If a limit sensor fails, a screw-driven lifting deck must still stop at the top. This small part, one on each of four lift screws, catches the rising nut.

- The screw is 20 mm in diameter and ends in a flat face with an M8 thread in its middle.
- The nut's thread is about 20.5 mm over its roots.
- A sleeve with a 25 mm bore travels up past the part and must not touch it.
- A cover comes down to 14 mm above the screw's end. Part and fixing must fit below it.
- The drive's peak lift is 12 kN, through one toothed belt to all four screws: 3 kN upward on each part if the nuts arrive together, up to 12 kN on one part if its nut arrives first.
- 800 a year.

The part has to be wider than the nut's thread and narrower than the sleeve. At 23 mm it overlaps the nut by 1.25 mm all round and leaves 1 mm to the sleeve's bore.

It is a flat disc, laser cut from 6 mm steel with an 8.2 mm hole. An M8 button-head screw with thread lock holds it, because the rising nut rubs on the disc in the direction that undoes the screw. Both together stand 10.4 mm high, under the 14 available.

The nut pushes near the rim while the 14 mm screw head holds the middle, so the disc bends over a lever of about 3.9 mm. With 3 kN a 4 mm disc would do, at about 100 MPa. But the nuts can't be set level enough to share the load. One tooth of the screws' 24-tooth pulleys moves a nut by 4 / 24 = 0.17 mm, and the disc gives less than 0.01 mm under 3 kN, so the first nut to arrive can put nearly all 12 kN on its disc. At 4 mm the stress would then reach about 400 MPa, over the 355 MPa at which S355 yields.

So the disc is 6 mm thick, which keeps the stress at 12 kN down to about 180 MPa. S355 is chosen for the margin. An M8 x 16 screw has 10 mm of thread in the lift screw.

The part in OpenSCAD (millimetres):

```openscad
// Stop washer. On a screw's top: the nut's upper hard stop, so that a run past the limit loads only the screw

$fn = 96;

STOP_D = 23;
STOP_T = 6;  // the first nut to arrive can put all 12 kN on one disc; 4 would yield
BORE_D = 8.2;
eps = 0.01;

difference() {
    cylinder(d = STOP_D, h = STOP_T);
    translate([0, 0, -eps])
        cylinder(d = BORE_D, h = STOP_T + 2 * eps);
}
```
